This upright stands behind a measuring machine's vertical ram and holds what hangs or mounts above it. Datum: ram centre line, and the top of the carriage frame below.

- It bolts to the rear of a tower with M5 threads at x ±43, z 13 and 53, and 4 mm dowels at x ±43, z 24.
- Belt idler in front: M5 screws at x 51, z 288 and 348. The drive's peak of 65 N runs in both strands of the belt, so they pull it down with about 130 N, 44 mm before the front face.
- A head piece on top, at z 386, with M5 screws at x ±14, 5 mm behind the front face. A wire pulls it down with 31 N, 38 mm before the front face. The wire's hanger can shift 1.5 mm.
- A sprung ram bearing at x 0, z 52 pushes back with 65 N. Its M12x1 adjuster needs a wall 10 mm thick.
- A circuit board, valve and regulator go on the back.
- Two limit switches go on the front: M3 screws at x -20, z 76 and 86, and at x 0, z 362 and 372.

60 a year.

Everything mounts on the front, back or top of one flat piece, so it is milled from 6061 plate and anodised.

Belt and wire both pull in front of the plate and bend it forward with 130 × 51.5 + 31 × 45.5 = 8,110 N mm. Stress is trivial; stiffness counts. At 15 mm thick the top moves a little over 0.2 mm, far inside the 1.5 mm that the wire's hanger allows. At 10 mm it would move over three times as much.

The bearing's adjuster wants a 10 mm wall, so a 28 mm well, 5 mm deep, is cut in the back for its lock nut. The tower screws are sunk by the same 5 mm and end flush.

The plate is 385 mm high and 108 wide at the foot. Its right edge stays straight for the idler. The left tapers to an 84 mm wide top, as nothing mounts there. The threads in the top edge are made in a jig.

The model, in OpenSCAD:

```openscad
/* Mast. Here the carriage frame's top is at z 93, and the ram's centre line at x 0, y -101; the front faces -y. */

$fn = 96;
eps = 0.01;

BEAM_D = 80;
RAM_END = -199;  // the ram's lower end below the beam centre
RAM_W = 50;
RAM_L = 467;
MEASURING_Z = [-107, 193];
TRIP_Z = 1;  // from the end of the measuring travel to where the limit switch opens
JUNCTION_SIZE = [96, 64];
BOARD_HOLE_IN = 4.5;
SADDLE_WELL = 28;
PAD_GAP = 13;  // guide to frame
PAD_WALL = 10;  // the frame's wall
ADJUSTER_M = 12;
HOUSING_SCREW_X = 30;
HOUSING_SCREW_Z = 5.5;
BEARING_FLANGE_T = 1.1;
SHAFT_COLLAR_T = 1.5;
MAIN_SPAN_Z = 366;  // stock belt of 804
MAIN_PULLEY = [7.5, 1.2, 10.4];
Z_DRIVE_Z = 45;
Z_BELT_X = 65.5;
SWITCH_SCREWS = [-9, 1];
SWITCH_SPOT = 10;  // it senses only at a spot 10 ahead of its middle, and opens when its target's edge gets there
Z_SWITCH_X = [-20, 0];
MAST_SCREW_Z = [106, 146];
MAST_DOWEL_Z = 117;
UPPER_PAD_Z = 145;
MAST_Z = [94, 479];  // belt and wire bend its top by 0.22 at the drive's peak
MAST_T = 15;
MAST_RIGHT = 58;
MAST_TOP_LEFT = -26;
MAST_KNEE = 230;
MAST_CORNER_R = 4;
MAST_HEAD_SCREW = 14;
JUNCTION_Z = 197;
REGULATOR_AT = [10, 262];
REGULATOR_SCREW = 22;
REGULATOR_SCREW_Z = -12;
VALVE_AT = [10, 345];
VALVE_SCREW = 7;
CAP_T = 12;
M3 = [3, 0.5];  // diameter, pitch
M5 = [5, 0.8];
CLEAR_M5 = 5.5;
SINK_M5 = 10;
TOWER_DOWEL = 4;  // ISO 2338
DRILL_POINT = tan(31);

FRAME_Y = BEAM_D / 2 + PAD_GAP + PAD_WALL;
TOWER_X = RAM_W / 2 + PAD_GAP + PAD_WALL;
TOWER_SCREW_X = TOWER_X - PAD_WALL / 2;
MAIN_HUB_Z = -BEARING_FLANGE_T - SHAFT_COLLAR_T - MAIN_PULLEY[0] - 2 * MAIN_PULLEY[1] - MAIN_PULLEY[2];
MAIN_Z = MAIN_HUB_Z + MAIN_PULLEY[0] + MAIN_PULLEY[1] + MAIN_PULLEY[2] / 2;
MAST_Y = [-FRAME_Y, MAST_T - FRAME_Y];


// Holes start at z 0 and are drilled along +z.
module through_hole(d, sink_d = 0, sink = 0) {
    translate([0, 0, -eps])
        cylinder(d = d, h = MAST_T + 2 * eps);
    if (sink > 0)
        translate([0, 0, -eps])
            cylinder(d = sink_d, h = sink + eps);
}

// A blind thread, with its core drilled three pitches deeper
module tapped(m, depth) {
    core_r = (m[0] - m[1]) / 2;
    drilled = depth + 3 * m[1];
    rotate_extrude()
        polygon([
            [0, -eps],
            [m[0] / 2, -eps],
            [m[0] / 2, depth],
            [core_r, depth],
            [core_r, drilled],
            [0, drilled + core_r * DRILL_POINT]
        ]);
}

module from_front(x, z) {
    translate([x, MAST_Y[0], z]) rotate([-90, 0, 0]) children();
}

module from_back(x, z) {
    translate([x, MAST_Y[1], z]) rotate([90, 0, 0]) children();
}

module outline() {
    hull() {
        polygon([
            [-TOWER_X - 2, MAST_Z[0]],
            [MAST_RIGHT, MAST_Z[0]],
            [MAST_TOP_LEFT, MAST_Z[1]],
            [-TOWER_X - 2, MAST_KNEE]
        ]);
        translate([MAST_RIGHT - MAST_CORNER_R, MAST_Z[1] - MAST_CORNER_R])
            circle(MAST_CORNER_R);
    }
}

module mast_holes() {
    // Upper pad's adjuster
    from_back(0, UPPER_PAD_Z)
        through_hole(ADJUSTER_M, SADDLE_WELL, MAST_T - PAD_WALL);

    // Screws to the tower
    for (s = [-1, 1], z = MAST_SCREW_Z)
        from_back(s * TOWER_SCREW_X, z)
            through_hole(CLEAR_M5, SINK_M5, MAST_T - PAD_WALL);

    // Junction board
    for (sx = [-1, 1], sz = [-1, 1])
        from_back(sx * (JUNCTION_SIZE[0] / 2 - BOARD_HOLE_IN),
                  JUNCTION_Z + sz * (JUNCTION_SIZE[1] / 2 - BOARD_HOLE_IN))
            tapped(M3, 8);

    // Regulator
    for (s = [-1, 1])
        from_back(REGULATOR_AT[0] + s * REGULATOR_SCREW, REGULATOR_AT[1] + REGULATOR_SCREW_Z)
            tapped(M3, 11);

    // Valve
    for (s = [-1, 1])
        from_back(VALVE_AT[0] + s * VALVE_SCREW, VALVE_AT[1])
            tapped(M3, 8);

    // Mast head
    for (s = [-1, 1])
        translate([s * MAST_HEAD_SCREW, PAD_WALL / 2 - FRAME_Y, MAST_Z[1]])
            rotate([180, 0, 0])
                tapped(M5, 14);

    // Idler housing
    for (s = [-1, 1])
        from_back(Z_BELT_X + MAIN_Z - HOUSING_SCREW_Z, Z_DRIVE_Z + MAIN_SPAN_Z + s * HOUSING_SCREW_X)
            through_hole(M5[0]);

    // Limit switches
    for (i = [0, 1], screw = SWITCH_SCREWS) {
        s = [-1, 1][i];
        face = [0, CAP_T][i];
        switch_z = RAM_END + RAM_L + face + MEASURING_Z[i] + s * (TRIP_Z - SWITCH_SPOT);
        from_front(Z_SWITCH_X[i], switch_z + s * screw)
            tapped(M3, 8);
    }

    // Tower dowels
    for (s = [-1, 1])
        from_front(s * TOWER_SCREW_X, MAST_DOWEL_Z)
            through_hole(TOWER_DOWEL);
}

module mast() {
    difference() {
        translate([0, MAST_Y[1], 0])
            rotate([90, 0, 0])
                linear_extrude(MAST_T)
                    outline();
        mast_holes();
    }
}

mast();
```
